The hub disc of a small wooden rotor is too thin to stay level by itself, because one side of the rotor is heavier. This part stiffens its seat from below. The datum is the shaft axis at the disc's underside.

- Disc above: 44 mm across, with a 5 mm square hole.
- A plastic sleeve comes up through both: a square with crush ribs made for 5 mm holes, on a 9 mm flange whose top lies 2.8 mm below the datum.
- An arm standing on the disc sends two tabs down at x = ±11.5, each 5 mm long in x and 2.8 mm thick. They reach 2.8 mm below the datum.
- Tilting load: 4.7 N mm.
- Nothing else is near for 12 mm below.
- Pressed on last, by hand, no glue. One per model, 20,000 a year.

The gap between disc and flange is exactly one 2.8 mm sheet, so a laser-cut plywood plate fills it.

With the disc alone, 4.7 N mm acts over 2.8 mm of the sleeve, a couple of 1.7 N on the crush ribs. The second sheet makes the grip 5.6 mm deep and halves that to 0.84 N.

The plate must not turn or drop off. The arm's two tabs pin it through slots of 4.92 × 2.72 mm, which are 0.08 mm tight each way. The centre hole is a plain 5 mm square, since the sleeve's ribs do the gripping.

Only the strip between the tabs does any work, so the outline is a 34 × 15 mm bar with round ends. It leaves almost 3 mm of wood beyond each slot and stays hidden under the disc.

The part in build123d (millimetres):

```python
"""Hub doubler. A second sheet on the sleeve's square, pinned to the hub disc by the short arm's tabs: it keeps the unbalanced rotor level. z = 0 is its underside, 2.8 below the datum at the disc's underside"""

from build123d import *

PLY = 2.8  # poplar sheet of a nominal 3, as sanded
SHEET = PLY  # as measured, in classes of 0.05: the slots' width and the tabs' length follow it, and no other fit does
GRIP = 0.08
SLOT = SHEET - GRIP
ARM_TAB = 5
SHORT_TAB_AT = 11.5
DOUBLER_SIZE = (34, 15)  # under the hub disc, along the short arm
SLEEVE_SQUARE = 5

with BuildPart() as doubler:
    with BuildSketch():
        SlotOverall(*DOUBLER_SIZE)
        Rectangle(SLEEVE_SQUARE, SLEEVE_SQUARE, mode=Mode.SUBTRACT)
        with GridLocations(2 * SHORT_TAB_AT, 0, 2, 1):
            Rectangle(ARM_TAB - GRIP, SLOT, mode=Mode.SUBTRACT)
    extrude(amount=PLY)

result = doubler.part
```
